- Drives the innermost of three concentric shafts in a robot's forearm.
- Datum: a 20 mm shoulder on that shaft at z = 0, with z toward the shaft's near end.
- The shaft has a 14-tooth involute spline, module 1, 25°, from z = 12 to 28, where retaining compound holds the gear. A ball bearing of 10 × 30 × 9 begins at z = 28; its housing, 46 mm across, begins at z = 27.
- The driving pinion has 39 teeth, module 2, 20°, from z = 8 to 25, on an axis 99 mm away.
- Another gear's shaft turns 2 mm beyond z = 0, and a fixed housing passes 65 mm from the axis.
- Torque 12 N m lasting, 31 N m for seconds; up to 2,600 rpm in grease, reversing.
- Yearly need: 3,000.

With 99 mm between centres and a 39-tooth pinion, the wheel has 60 teeth of module 2. Its tips reach 62 mm from the axis, so the fixed housing stays 3 mm clear.

It is turned from 16MnCr5, broached, hobbed and case-hardened, because the flanks reverse under load all day. The flanks are then ground, since hardening warps them and they run at 16 m/s. The teeth are 16 mm wide, from z = 8 to 24, and the slightly wider pinion covers them.

A 30 mm hub fills the space back to the shaft's shoulder, which sets the gear's position. On the other side a nose only 19 mm across reaches toward the bearing's inner ring. It stops 0.2 mm short and stays clear of the outer ring, while the disc clears the bearing's housing by 3 mm.

The splined bore runs the full length, so all but 0.2 mm of the shaft's 16 mm of spline carries torque. The disc is left solid.

The part in CadQuery (millimetres):

```python
"""J6 gear. Here z runs the other way, from the nose at 155.2 to the shaft's shoulder at 183: the brief's z is 183 less this one."""

import math
import cadquery as cq

EDGE = 0.5  # chamfer on turned edges
SPLINE_PLAY = 0.02


def polar(radius, angle):
    return radius * math.cos(math.radians(angle)), radius * math.sin(math.radians(angle))


def cylinder(d, start, end):
    return cq.Workplane("XY", origin=(0, 0, start)).circle(d / 2).extrude(end - start)


def half_tooth(radius, module, count, angle, backlash):
    """Half the angle that an involute tooth takes up at this radius."""
    pitch = module * count / 2
    pressure, here = math.radians(angle), math.acos(min(1, pitch * math.cos(math.radians(angle)) / radius))
    return math.degrees((math.pi * module / 2 - backlash) / (2 * pitch) + math.tan(pressure) - pressure - math.tan(here) + here)


def hob(module, count, start, end, angle=20, backlash=0.04):  # backlash: off each gear's teeth
    """The ring that is cut away around the teeth."""
    pitch = module * count / 2
    root, tip = pitch - 1.25 * module, pitch + 1.05 * module
    middle = 0.55 * root + 0.45 * tip

    def point(radius, k, side):
        return polar(radius, 360 * k / count + side * half_tooth(radius, module, count, angle, backlash))

    ring = (
        cq.Workplane("XY", origin=(0, 0, start))
        .circle(module * (count / 2 + 1.2))
        .moveTo(*point(root, 0, -1))
    )
    for k in range(count):
        ring = (
            ring.threePointArc(point(middle, k, -1), point(tip, k, -1))
            .lineTo(*point(tip, k, 1))
            .threePointArc(point(middle, k, 1), point(root, k, 1))
            .lineTo(*point(root, k + 1, -1))
        )
    return ring.close().extrude(end - start)


def spline_hole(count):
    """The broach's outline for a splined hub."""
    radii = [count / 2 + rise for rise in (-1.1, -0.65, -0.35, 0, 0.35, 0.7, 1.05)]
    return [
        polar(r, 360 * k / count + side * half_tooth(r, 1, count, 25, -SPLINE_PLAY / 2))
        for k in range(count)
        for side in (-1, 1)
        for r in radii[::-side]
    ]


blank = (
    cylinder(124, 159, 175)
    .edges("%CIRCLE")
    .chamfer(EDGE)
    .union(cylinder(19, 155.2, 159))
    .union(cylinder(30, 175, 183))
    .cut(cylinder(12, 155.2, 183))
    .faces("<Z or >Z")
    .edges()
    .chamfer(EDGE)
)

broach = (
    cq.Workplane("XY", origin=(0, 0, 155.2))
    .polyline(spline_hole(14))
    .close()
    .extrude(183 - 155.2)
)

result = blank.cut(hob(2, 60, 159, 175)).cut(broach)
```
